- Flexible link between a patient lift's arm and the steel plate into which a thigh cuff clips. It must let the plate swing and hang straight.
- Above: a steel bar 3 mm thick and 8 mm deep, under a slot 40 × 5 mm.
- Below: a 3 mm plate with a slot 39 × 4.5 mm. The slot's upper edge hangs 37.5 mm below the top of the bar.
- Two M5 screws pass through the plate, 20 mm apart and 9 mm above that edge.
- Load: 667 N each in normal use; 1,334 N if the other side lets go.
- It touches clothing and is wiped with disinfectant.
- 200 a year.

Webbing swings without a joint and has no hard edges near the thigh. I use a 38 mm strip, 1.5 mm thick, which passes both slots flat. It is hot-cut, so the ends are sealed and do not fray.

The strip goes over the upper bar. Its two ends then pass through the plate's slot from opposite sides and turn up again, so two plies lie on each face of the plate. The ends stop just below the upper bar. Two plies in the slot take 3.1 mm of its 4.5. The cut length is about 152 mm.

Bar-tacks close the loop, and two 5.5 mm holes let the M5 screws clamp all four plies to the plate.

Two continuous plies carry the load, 667 N each at worst. Across the holes 27 mm of width remains, which gives about 16 MPa, low for woven webbing.

The model, in CadQuery:

```python
"""Hanger. z points up, and y = 0 is the middle of the lower plate's thickness. The top of the upper bar is at z = 1.5, and the middle of its thickness at y = -0.8."""

import math
import cadquery as cq

PLATE = 3
WEBBING_T = 1.5
HANGER_WIDTH, HANGER_DROP, HANGER_PITCH, M5_HOLE = 38, 27, 20, 5.5
HANGER_BAR = (7, 9)
HANGER_END = 7
PLY_GAP = 0.1


def sin(degrees):
    return math.sin(math.radians(degrees))


def cos(degrees):
    return math.cos(math.radians(degrees))


def tangents(path):
    """The straight runs of a band laid round discs (x, y, radius; positive where it turns left): start, end and heading of each."""
    runs = []
    for (x0, y0, r0), (x1, y1, r1) in zip(path, path[1:]):
        step = cq.Vector(x1 - x0, y1 - y0)
        heading = math.degrees(math.atan2(step.y, step.x) - math.asin((r1 - r0) / step.Length))
        right = cq.Vector(sin(heading), -cos(heading))
        runs.append((cq.Vector(x0, y0) + right * r0, cq.Vector(x1, y1) + right * r1, heading))
    return runs


def follow(outline, runs):
    """Draws straight runs, joined by tangent arcs, from the start of the first run."""
    outline = outline.lineTo(runs[0][1].x, runs[0][1].y)
    for a, b in runs[1:]:
        outline = outline.tangentArcPoint((a.x, a.y), relative=False).lineTo(b.x, b.y)
    return outline


def band(path, thickness, plane="XY"):
    """Edge view of a bent strip whose middle follows the path."""
    there, back = [], []
    for a, b, h in tangents(path):
        side = cq.Vector(sin(h), -cos(h)) * (thickness / 2)
        there.append((a + side, b + side))
        back.append((b - side, a - side))
    back = back[::-1]
    outline = follow(cq.Workplane(plane).moveTo(there[0][0].x, there[0][0].y), there)
    outline = follow(outline.lineTo(back[0][0].x, back[0][0].y), back)
    return outline.close()


def strap(path, width, thickness=WEBBING_T):
    """A strip that is bent in the yz plane, centred on x."""
    return band(path, thickness, "YZ").extrude(width / 2, both=True)


def hanger_path():
    """Over the upper bar; the two ends pass through the plate's slot from opposite sides, turn up again, and are bar-tacked through all four plies."""
    inner = (PLATE + WEBBING_T) / 2
    outer, low = inner + WEBBING_T + PLY_GAP, PLATE / 2 - HANGER_DROP - HANGER_BAR[1]
    return [(-inner, -HANGER_END, 0), (0, low, inner), ((inner - outer) / 2, -0.4, (inner + outer) / 2), (0, low, outer), (outer, -HANGER_END, 0)]


holes = (
    cq.Workplane("XZ")
    .pushPoints([(side * HANGER_PITCH / 2, -HANGER_DROP) for side in (-1, 1)])
    .circle(M5_HOLE / 2)
    .extrude(100, both=True)
)

result = strap(hanger_path(), HANGER_WIDTH).cut(holes)
```
